Two pistons in a cryopump's cold head slide in the same honed steel bore of 38 mm. Each has one seal groove, and we need the rings that go in it, two to a groove.

The groove is 3.15 mm wide with a floor of 32.4 mm diameter, in a 37.8 mm piston of one piece. An O-ring of 2 mm cord lies on the floor and pushes the rings outward; it should be squeezed by 25%. The pistons enter the bore through a mouth of 39.6 mm that narrows at 15°.

The helium must stay free of oil, so the rings run dry. They see up to 6.9 bar from either side, near room temperature. The longer stroke is 15 mm at 2.4 cycles a second, and service is due after 8,000 hours: about 2,100 km of sliding.

With four in each pump and 300 pumps a year, we need 1,200, plus spares.

Dry running over 2,100 km calls for a low-friction plastic, so the ring is a filled bearing grade of PTFE. It is turned from 40 × 4 mm tube and then slit.

It is 38 mm outside and 1.3 mm thick. Behind it (35.4 − 32.4) / 2 = 1.5 mm remains for the O-ring, which squeezes the 2 mm cord by 25%. Before entry the relaxed cord pushes the ring out to about 32.4 + 2 × (2 + 1.3) = 39 mm, which still goes into the 39.6 mm mouth.

Each ring is 1.5 mm wide, so a pair leaves 0.15 mm of play in the groove and cannot jam.

The 0.4 mm slit lets the ring spring open over the one-piece piston. It also lets the O-ring keep pressing the ring outward as it wears: 0.1 mm of wear opens the slit by 2π × 0.1 = 0.6 mm. A single slit would leak straight through, so the two rings are fitted with their slits half a turn apart and each covers the other's.

The part in OpenSCAD (millimetres):

```openscad
// Piston ring.

$fn = 96;

BORE_1 = 38;
RING_T = 1.3;
RING_W = 1.5;
RING_SLIT = 0.4;

eps = 0.01;

module bush(d, bore, length) {
    difference() {
        cylinder(d = d, h = length);
        translate([0, 0, -eps])
            cylinder(d = bore, h = length + 2 * eps);
    }
}

module seal_ring(d, bore, length) {
    difference() {
        bush(d, bore, length);
        translate([0, -RING_SLIT / 2, -eps])
            cube([d, RING_SLIT, length + 2 * eps]);
    }
}

seal_ring(BORE_1, BORE_1 - 2 * RING_T, RING_W);
```
